Two of these carry the splash bowl of a spin coater above a stainless drip pan, one on each side of the spindle.

- Pan: level floor, flat out to a radius of 103 mm.
- Bowl: its underside lies 21.0 mm above the pan's floor at the posts, which stand 91 mm left and right of the spindle axis. It falls 2° to the front. An M4 screw comes down through it, square to the bowl, and reaches 6 mm below its underside.
- The bowl is lifted out for cleaning; the posts stay.
- They also earth the bowl's bare underside to the pan.
- Load: a 50 N hand on the bowl's rim, 110 mm in front of the line through both posts.
- Leaked photoresist, isopropanol and water.
- Number needed: 240 a year.

Stainless 304 bar, 12 mm across, is sawn, drilled and tapped. It welds to the stainless pan, stands the solvents and carries the earth connection without a coat.

The post leans 2° with the bowl, so its upper end is square to its axis: the bowl lies flat on it and the screw pulls straight. The saw cuts the foot 2° off square instead, to meet the level pan. On its axis the post is 21.0 mm long.

A hand on the rim bends both posts with 50 × 110 = 5,500 N mm. Each takes half, and with a section modulus of 168 mm³ beside the thread that is 2,750 / 168 = 16 MPa, which is little for this steel.

The thread is 9 mm deep, 3 more than the screw reaches, so the screw clamps the bowl before it runs out of thread. The hole is blind and leaves the foot solid for welding.

The part in FreeCAD (millimetres):

```python
"""Bowl post. Welded on the pan, and tapped blind; it carries the bowl and earths its bare underside.
Drawn upright: the origin is the middle of its upper end, under the bowl, and z runs along its axis"""

from math import cos, radians

import FreeCAD as App
import Part
from FreeCAD import Vector

RIGHT = Vector(1, 0, 0)
DOWN = Vector(0, 0, -1)
G18 = 9.73  # ISO 228 G1/8
PITCH = {2: 0.4, 3: 0.5, 4: 0.7, 5: 0.8, G18: 0.907, 12: 1.5, 36: 1.5}
TAP_DRILL = {2: 1.6, 3: 2.5, 4: 3.3, 5: 4.2, G18: 8.8, 36: 34.5}
DRILL_POINT = 0.3  # height of a 118 degree point, in diameters
FOOT_H = 15
SHEET = 1.5  # thickness of bowl and pan
CHASSIS_T = 2
FLOOR_Z = FOOT_H + CHASSIS_T
FALL = 2  # degrees by which the bowl falls to the front
CROWN_H = 3
CROWN_Z = 194
POST_D, POST_THREAD = 12, 9
PLATE_T = 10
PILLAR_L = 138.5
BRACE_Z = FLOOR_Z + PILLAR_L
PLATE_Z = BRACE_Z + SHEET
PAN_Z = PLATE_Z + PLATE_T

BOWL = App.Placement(Vector(0, 0, CROWN_Z), App.Rotation(RIGHT, FALL)) * App.Placement(
    Vector(0, 0, -CROWN_H - SHEET), App.Rotation()
)
POST_L = (BOWL.Base.z - PAN_Z - SHEET) / cos(radians(FALL))


def hole(shape, d, depth):
    return shape.cut(Part.makeCylinder(d / 2, depth, Vector(0, 0, 0), DOWN))


def drill_depth(d, thread_depth):
    return thread_depth + round(3 * PITCH[d])


def drilled_hole(shape, d, depth):
    point = Part.makeCone(d / 2, 0, DRILL_POINT * d, Vector(0, 0, -depth), DOWN)
    return hole(shape, d, depth).cut(point)


def tapped_hole(shape, d, depth):
    shape = drilled_hole(shape, TAP_DRILL[d], drill_depth(d, depth))
    return hole(shape, d, depth)


post = Part.makeCylinder(POST_D / 2, POST_L + 1, Vector(0, 0, 0), DOWN)
below = Part.makeBox(2 * POST_D, 2 * POST_D, POST_D, Vector(-POST_D, -POST_D, -POST_D))
below.rotate(Vector(0, 0, 0), RIGHT, -FALL)
below.translate(Vector(0, 0, -POST_L))
post = post.cut(below)
post = tapped_hole(post, 4, POST_THREAD)

result = post
Part.show(result)
```
